Two of these hang a bought drive axle under the deck of a battery vehicle, one near each wheel.

Datum: the axle pad's upper face, 180 mm above the floor.

- Pad: 104 mm along the vehicle, 50 mm across, with two 11 mm holes at 36 mm either side of the axle's centre line, for M10 screws from below with nuts above
- Deck: flat steel underside 116 mm above the pad, to weld to
- A spanner must reach the nuts from the side
- Weight: 2,400 N upward on each, when the vehicle is about to tip back and the axle carries everything
- Braking: 825 N along the vehicle, acting at the floor
- Yearly need: 600

The part bridges 116 mm between pad and deck and leaves the nuts open to a spanner. A U folded from one strip of 6.35 mm S235 does this with two bends and no welds of its own. Its open sides face across the vehicle.

The strip is 60 mm wide, 10 more than the pad. The legs stand 170 mm apart outside, so the 10 mm inside bends stay clear of the 104 mm pad and of the nuts. The two 11 mm holes are cut with the outline.

Only 27 mm of base is free between the pad's edge and each leg. Weight puts 1,200 N on a leg. Braking adds 825 x 180 / 164 = 905 N. As a plain cantilever, the base sees 2,105 N x 27 mm / 403 mm³ = 141 MPa, against a yield of 235. The legs' sway in braking adds about 59 MPa. The real case is milder, since braking forwards takes weight off this axle.

CAD program (build123d, mm):

```python
"""Axle bracket. z = 0 is the floor, so the brief's datum, the pad's upper face, lies at z = 180. x runs along the vehicle from the axle's centre line."""

import math
from build123d import *

T2 = 1.9
T3 = 3.04
T5 = 4.76
T6 = 6.35
BEND_R = {T2: 2.5, T3: 4, T5: 6, T6: 10}
CLEAR = {3: 3.4, 4: 4.5, 5: 5.5, 6: 6.6, 8: 9, 10: 11, 12: 13}  # clearance holes
WHEEL_R = 145
POCKET_H = 60
BELLY = 236
DECK_Z = BELLY + POCKET_H
PAD_Z = WHEEL_R + 35
PAD_X = 36
X, Y, Z = Vector(1, 0, 0), Vector(0, 1, 0), Vector(0, 0, 1)
CUT = Mode.SUBTRACT
BOTH = (1, -1)


def across(axis, at):
    """The sketch plane square to an axis. Its coordinates are the two other axes, in the order x, y, z."""
    return {"x": Plane.YZ.offset(at), "y": Plane.XZ.offset(-at), "z": Plane.XY.offset(at)}[axis]


def outline(points, plane=Plane.XY):
    """A sketch from its corners (u, v) or (u, v, radius)."""
    spots, corners, edges = [Vector(p[0], p[1]) for p in points], [], []
    for k, (spot, point) in enumerate(zip(spots, points)):
        if len(point) < 3 or not point[2]:
            corners.append([spot])
            continue
        back, on = (spots[k - 1] - spot).normalized(), (spots[(k + 1) % len(spots)] - spot).normalized()
        half = math.radians(back.get_angle(on)) / 2
        reach, sag = point[2] / math.tan(half), point[2] * (1 / math.sin(half) - 1)
        corners.append([spot + back * reach, spot + (back + on).normalized() * sag, spot + on * reach])
    for before, corner in zip(corners[-1:] + corners, corners):
        if (corner[0] - before[-1]).length > 1e-5:
            edges.append(Edge.make_line(before[-1], corner[0]))
        if len(corner) == 3:
            edges.append(Edge.make_three_point_arc(*corner))
    return plane * Face(Wire(edges))


def faces_of(line, t):
    """The two faces of a sheet bent along a line, with its thickness to the left. A corner may name its inside radius."""
    spots, near, far = [Vector(p[0], p[1]) for p in line], [], []
    lefts = [Z.cross(b - a).normalized() for a, b in zip(spots, spots[1:])]
    for point, spot, a, b in zip(line, spots, lefts[:1] + lefts, lefts + lefts[-1:]):
        turn, inside = a.cross(b).Z, point[2] if len(point) > 2 else BEND_R[t]
        radii = (0, 0) if abs(turn) < 1e-9 else (inside + t, inside) if turn > 0 else (inside, inside + t)
        other = spot + (a + b) * (t / (1 + a.dot(b)))
        near.append((spot.X, spot.Y, radii[0]))
        far.append((other.X, other.Y, radii[1]))
    return near, far


def bent(line, t):
    near, far = faces_of(line, t)
    return near + far[::-1]


def prism(axis, points, start=-3000, end=3000, mode=Mode.ADD):
    extrude(outline(points, across(axis, start)), end - start, dir={"x": X, "y": Y, "z": Z}[axis], mode=mode)


def rounds(axis, d, spots, start, end, mode=Mode.ADD):
    discs = [across(axis, start) * Pos(u, v) * Face(Wire.make_circle(d / 2)) for u, v in spots]
    extrude(discs, end - start, dir={"x": X, "y": Y, "z": Z}[axis], mode=mode)


def holes(axis, d, spots, start=-3000, end=3000):
    rounds(axis, d, spots, start, end, CUT)


with BuildPart() as bracket:
    prism("y", bent([(-85, DECK_Z), (-85, PAD_Z), (85, PAD_Z), (85, DECK_Z)], T6), -30, 30)
    holes("z", CLEAR[10], [(s * PAD_X, 0) for s in BOTH])

result = bracket.part
```
